Ahead of a 1,200 mm roller brush, a cleaning robot wets the glass across the brush's full width. One bar per machine, 300 a year, carries the water and closes the front of the head.

From the roller's axis (mm):
- The bristles reach a 75 radius.
- End plates stand 1,216 apart and hold the bar's ends.
- The hood's front lip lies on the bar, 35 above the axis.
- A strip-brush holder is fixed along the front, 108 ahead of the axis.
- Nozzles have G1/8 threads and 120° flat fans, with tips 11 below their seat. Their seat lies 11 above the axis. At the lowest setting the tips are 31.6 above the glass, and the fans must still meet.
- The supply is a G1/8 fitting from above, 20 left of the middle.

Water pressure is 10 bar; total flow is about 9 l/min. Outdoor use.

A long water channel is costly to drill, so it belongs in the section. I use a 6063 extrusion, 28 × 24 mm, with an 8.5 mm gallery, sawn to 1,216 mm. Drilling and tapping follow in a jig, then black powder coat with every thread plugged, since the coat would clog it.

At 31.6 mm a 120° fan is 2 × 31.6 × tan 60° = 109 mm wide, so twelve nozzle ports stand 100 mm apart. The inlet near the middle splits the flow. Each half carries about 4.5 l/min, or 1.3 m/s in the gallery.

The gallery's ends are tapped G1/8 for plugs. Round them, three M4 threads at each end hold the bar to the end plates. Six M5 threads on top take the hood's lip, and seven M4 threads in front take the strip holder. All stop about 2 mm or more short of the water. The lower rear is cut back 5 mm, and the bar stays about 9 mm from the bristles.

An R1/8 taper plug is 8 mm long and sits tight in a parallel thread after about 4 mm by hand and 2.5 mm more with the key. From a thread that starts at the face, 1.5 mm of it would stand out of an end that must lie flat on its plate. So each end has a counterbore 10.5 mm wide and 3 mm deep, which sinks the plug about 1.5 mm below the face. The thread ends 11 mm from the face, 1.5 mm beyond the plug's tip.

CAD program (CadQuery, mm):

```python
"""Spray bar. x points ahead, y to the left and z up; the roller's axis lies at x = 282, z = 75, and the bar's middle at y = 0."""

import cadquery as cq

SIDES = (-1, 1)  # right, left
THREAD_PITCH = {3: 0.5, 4: 0.7, 5: 0.8, 6: 1, 8: 1.25, 10: 1.5, 12: 1.75}
G18 = 9.73
G18_DRILL = 8.8
HEAD_Y = 608
BAR_REAR, BAR_FRONT, BAR_LOW, BAR_TOP, GALLERY_X, GALLERY_Z, GALLERY_D = 362, 390, 86, 110, 374, 96, 8.5
LIP_SCREW_X, LIP_THREAD, LIP_SCREW_Y = 382, 8.5, [228 * (k - 2.5) for k in range(6)]
STRIP_SCREW_Z, STRIP_SCREW_Y = 94, [186 * (k - 3) for k in range(7)]
NOZZLE_Y = [100 * (k - 5.5) for k in range(12)]
INLET_Y = 20
GALLERY_THREAD, PLUG_SINK_D, PLUG_SINK = 11, 10.5, 3  # both depths are from the end face
BAR_END_SCREWS = [(385, 105), (385, 91), (367, 105)]


def facing(point, way, x=(1, 0, 0)):
    """A workplane whose z axis points along way."""
    return cq.Workplane(cq.Plane(origin=point, xDir=x, normal=way))


def tapped(d, depth):
    """The cboreHole sizes of a blind tapped hole, drilled three pitches deeper."""
    return round(d - THREAD_PITCH[d], 1), d, depth, depth + 3 * THREAD_PITCH[d]


def bar_section():
    """The spray bar's outline (x, z), with a bead line in front and a relief behind."""
    return [(BAR_REAR + 5, BAR_LOW), (BAR_FRONT, BAR_LOW), (BAR_FRONT, 101), (BAR_FRONT - 1, 101.5), (BAR_FRONT - 1, 103), (BAR_FRONT, 103.5), (BAR_FRONT, BAR_TOP), (BAR_REAR, BAR_TOP),
            (BAR_REAR, 101), (BAR_REAR + 5, 98.5)]


bar = (
    cq.Workplane("XZ")
    .polyline(bar_section()).close()
    .moveTo(GALLERY_X, GALLERY_Z).circle(GALLERY_D / 2)
    .extrude(HEAD_Y, both=True)
)

for s in SIDES:
    gallery_end = [(GALLERY_X, -s * GALLERY_Z)]  # the end plane's y axis points along -s * z
    bar = (
        bar.copyWorkplane(facing((0, s * HEAD_Y, 0), (0, s, 0)))
        .pushPoints(gallery_end)
        .cboreHole(G18_DRILL, G18, GALLERY_THREAD, GALLERY_THREAD + 3)  # R1/8 taper plugs close the gallery
        .pushPoints(gallery_end)
        .hole(PLUG_SINK_D, PLUG_SINK)  # keeps them clear of the end plates
        .pushPoints([(x, -s * z) for x, z in BAR_END_SCREWS])
        .cboreHole(*tapped(4, 12))
    )

bar = (
    bar.copyWorkplane(cq.Workplane("XY", origin=(0, 0, BAR_TOP)))
    .pushPoints([(LIP_SCREW_X, y) for y in LIP_SCREW_Y])
    .cboreHole(*tapped(5, LIP_THREAD))
    .pushPoints([(GALLERY_X, INLET_Y)])  # G1/8 inlet
    .cboreHole(G18_DRILL, G18, 7.5, BAR_TOP - GALLERY_Z)
)
bar = (
    bar.copyWorkplane(cq.Workplane("YZ", origin=(BAR_FRONT, 0, 0)))
    .pushPoints([(y, STRIP_SCREW_Z) for y in STRIP_SCREW_Y])
    .cboreHole(*tapped(4, 7.5))
)
bar = (
    bar.copyWorkplane(facing((0, 0, BAR_LOW), (0, 0, -1)))
    .pushPoints([(GALLERY_X, -y) for y in NOZZLE_Y])  # G1/8 nozzle ports
    .cboreHole(G18_DRILL, G18, 6.5, GALLERY_Z - BAR_LOW)
)

result = bar
```
